Design the compound gear that sits above the motor in a mini servo. It turns at about 730 rpm on a fixed 1 mm steel pin, greased.

Zero is the top of the 2.6 mm boss that carries it. Round that boss is a fixed hood, 5.6 mm across, up to -0.5. Both mates share one axis, 6.65 mm away. The driver is a pinion of module 0.28, 20° flanks, 10 teeth shifted +0.45, tip 3.56 mm, from -1.25 to 1.1; below it a hub 5 mm across reaches -1.25. The driven wheel has module 0.35, 25° flanks, 30 teeth shifted -0.2, tip 11.04 mm, from 1.15 to 3.6. Ratios are 38 : 10 in and 30 : 8 out.

A fixed face lies above at 3.9, and the side walls are 11.3 mm apart. Worst tooth loads: 7 N in, 24 N out. 200,000 a year.

The hood stands where a solid wheel would have to run, so I hollow the wheel: a drum 6.1 mm wide and 0.95 mm deep drops over it. The gear then sits low enough to meet its driver and stay under the driven wheel.

The small output pinion decides the material. Its roots see an estimated 85 to 90 MPa at 24 N, above acetal's yield of about 65. Glass-filled PBT is strong enough for that. It is injection moulded, with teeth and bore in one tool half.

The wheel has 38 teeth, 10.8 mm across and 1.7 mm thick, with a 0.75 mm web over the hollow. The pinion has 8 teeth and is 3 mm long, covering the driven face with float to spare. Just under 0.6 mm of wall is left between its roots and the 1.04 mm bore. Three gate marks lie sunk in the underside of the rim, which touches nothing.

CAD program (CadQuery, mm):

```python
"""Second gear. Its origin lies in the wheel's underside, which runs 0.9 below the top of the boss; the pinion points up."""

import cadquery as cq
from math import atan, cos, degrees, hypot, pi, radians, sin, sqrt, tan

EDGE_R = 0.2
BOSS_DRAFT = 1
MOUTH = 0.15
SECOND_X = -6.65
STAGE_2 = dict(
    module=0.28, angle=20, centres=-SECOND_X, backlash=0.04,
    pinion=dict(teeth=10, shift=0.45, tip_d=3.56),
    wheel=dict(teeth=38, shift=-0.69, tip_d=10.8),
)
STAGE_3 = dict(
    module=0.35, angle=25, centres=-SECOND_X, backlash=0.04,
    pinion=dict(teeth=8, shift=0.2, tip_d=3.6),
    wheel=dict(teeth=30, shift=-0.2, tip_d=11.04),
)
TIP_CLEARANCE = 0.2  # in modules
SECOND_PIN_D = 1
RUNNING_PLAY = 0.04
WEB = 0.75
SECOND_PINION_H, DRUM_BORE, DRUM_DEPTH = 3, 6.1, 0.95
GATES = 3
GATE_WELL_D = 1.2
GATE_WELL_DEPTH = 0.4
GATE_WELL_DRAFT = 15
DRUM_GATE_R = 3.9
SECOND_WHEEL_H = DRUM_DEPTH + WEB
SECOND_H = SECOND_WHEEL_H + SECOND_PINION_H


def polar(radius, angle):
    return radius * cos(radians(angle)), radius * sin(radians(angle))


def teeth(stage, gear, mate, turn, height):
    """Involute spur teeth; one arc forms each root, clear of the mate's tips. A gap is centred at the angle turn."""
    module, count = stage["module"], gear["teeth"]
    alpha, tip = radians(stage["angle"]), gear["tip_d"] / 2
    base = module * count / 2 * cos(alpha)
    root = stage["centres"] - mate["tip_d"] / 2 - TIP_CLEARANCE * module
    half_gap = (pi / 2 - 2 * gear["shift"] * tan(alpha) + stage["backlash"] / module / 2) / count - tan(alpha) + alpha

    def flank(roll, side):
        return polar(base * hypot(1, roll), side * degrees(half_gap + roll - atan(roll)))

    def bottom(roll):
        """The lowest radius of the arc that leaves both flanks at that roll."""
        return base * (roll + (1 - sin(half_gap + roll)) / cos(half_gap + roll))

    start = min((k / 1000 for k in range(500)), key=lambda roll: abs(bottom(roll) - root))
    end = sqrt(((tip + module / 25) / base) ** 2 - 1)
    left, right = ([flank(start + (end - start) * k / 5, side) for k in range(6)] for side in (1, -1))
    gap = (
        cq.Workplane("XY")
        .moveTo(*left[0])
        .spline(left[1:], includeCurrent=True)
        .lineTo(tip + module, 0)
        .lineTo(*right[-1])
        .spline(right[-2::-1], includeCurrent=True)
        .threePointArc((bottom(start), 0), left[0])
        .close()
        .extrude(height)
        .val()
    )
    gaps = cq.Workplane("XY").polarArray(0, 0, 360, count).eachpoint(lambda loc: gap.moved(loc))
    return cq.Workplane("XY").circle(tip).extrude(height).cut(gaps).rotate((0, 0, 0), (0, 0, 1), turn)


def pinion_of(stage, toward, height):
    """With a tooth toward its wheel."""
    return teeth(stage, stage["pinion"], stage["wheel"], toward + 180 / stage["pinion"]["teeth"], height)


def wheel_of(stage, toward, height):
    """With a gap toward its pinion."""
    return teeth(stage, stage["wheel"], stage["pinion"], toward, height)


def gate_wells(radius):
    """Wells in a gear's underside, evenly round its bore."""
    return (
        cq.Workplane("XY")
        .polarArray(radius, 0, 360, GATES)
        .circle(GATE_WELL_D / 2)
        .extrude(GATE_WELL_DEPTH, taper=GATE_WELL_DRAFT)
    )


def socket(diameter, depth):
    """A flat-ended hole along +z, with a lead-in at its mouth."""
    r = diameter / 2
    return (
        cq.Workplane("XZ")
        .polyline([(0, 0), (r + MOUTH, 0), (r, MOUTH), (r, depth), (0, depth)])
        .close()
        .revolve(360, (0, 0), (0, 1))
    )


# On the second pin; its hollow drum covers the hood
drum = cq.Workplane("XY").circle(DRUM_BORE / 2).extrude(DRUM_DEPTH, taper=BOSS_DRAFT)
result = (
    wheel_of(STAGE_2, 0, SECOND_WHEEL_H)
    .cut(drum)
    .edges(cq.selectors.NearestToPointSelector((0, 0, DRUM_DEPTH)))
    .fillet(EDGE_R)
    .union(pinion_of(STAGE_3, 0, SECOND_PINION_H).translate((0, 0, SECOND_WHEEL_H)))
    .cut(socket(SECOND_PIN_D + RUNNING_PLAY, SECOND_H - DRUM_DEPTH).translate((0, 0, DRUM_DEPTH)))
    .cut(gate_wells(DRUM_GATE_R))
)
```
